Two 12 V batteries stand end to end and start a large diesel engine at 24 V. This part joins the plus of one to the minus of the other.

- It lies on two post clamps whose flat tops are level. Each has an upright M8 stud, 18 mm long; the studs are 61.2 mm apart.
- A flange nut, 8 mm high and 18 mm across its flange, goes on each stud.
- The batteries may shift a little in their tray.
- Cranking draws some 600 A for ten seconds; charging, 45 A without limit.
- An insulating cover fits over both clamps. Its walls are 18 mm beyond each stud and 15 mm to one side of the studs' line.

A short flat bar does this better than a cable with two lugs, which could hardly bend within 61 mm. I cut it by laser from 3 mm copper, 25 mm wide and 86.2 mm long, with round ends that stay clear of the cover.

The 9 mm holes give each M8 stud some play for batteries that don't sit exactly. They leave 16 x 3 = 48 mm² of copper, so 600 A means 12.5 A/mm². That would be too much for steady current, but in ten seconds it warms the copper by only about 8 K. The 45 A of charging is below 1 A/mm². The full width also lies under the whole flange of each nut, and 3 mm leaves ample thread above it.

CAD program (FreeCAD, mm):

```python
"""Battery link. Puts the two batteries in series"""

import FreeCAD as App
import Part
from FreeCAD import Vector

BATTERY = (353, 175, 190)
BATTERY_POST = (146, 58)
BATTERY_LINK_T = 3
CLEARANCE = {2.9: 3.2, 3: 3.4, 3.5: 4.5, 4.2: 4.5, 4.8: 5.5, 5: 5.5, 6: 6.6, 6.3: 7, 8: 9, 10: 11, 12: 13.5, 16: 17.5}

LINK_SPAN = 2 * (BATTERY[0] / 2 + 0.1 - BATTERY_POST[0])


def oblong(w, h, at=(0, 0)):
    u, v = at
    r = h / 2
    left, right = u - w / 2 + r, u + w / 2 - r
    return Part.Face(Part.Wire([
        Part.LineSegment(Vector(left, v - r, 0), Vector(right, v - r, 0)).toShape(),
        Part.Arc(Vector(right, v - r, 0), Vector(right + r, v, 0), Vector(right, v + r, 0)).toShape(),
        Part.LineSegment(Vector(right, v + r, 0), Vector(left, v + r, 0)).toShape(),
        Part.Arc(Vector(left, v + r, 0), Vector(left - r, v, 0), Vector(left, v - r, 0)).toShape(),
    ]))


link = oblong(LINK_SPAN + 25, 25, (LINK_SPAN / 2, 0)).extrude(Vector(0, 0, BATTERY_LINK_T))
for x in (0, LINK_SPAN):
    link = link.cut(Part.makeCylinder(CLEARANCE[8] / 2, BATTERY_LINK_T + 2, Vector(x, 0, -1)))

result = link
Part.show(result)
```
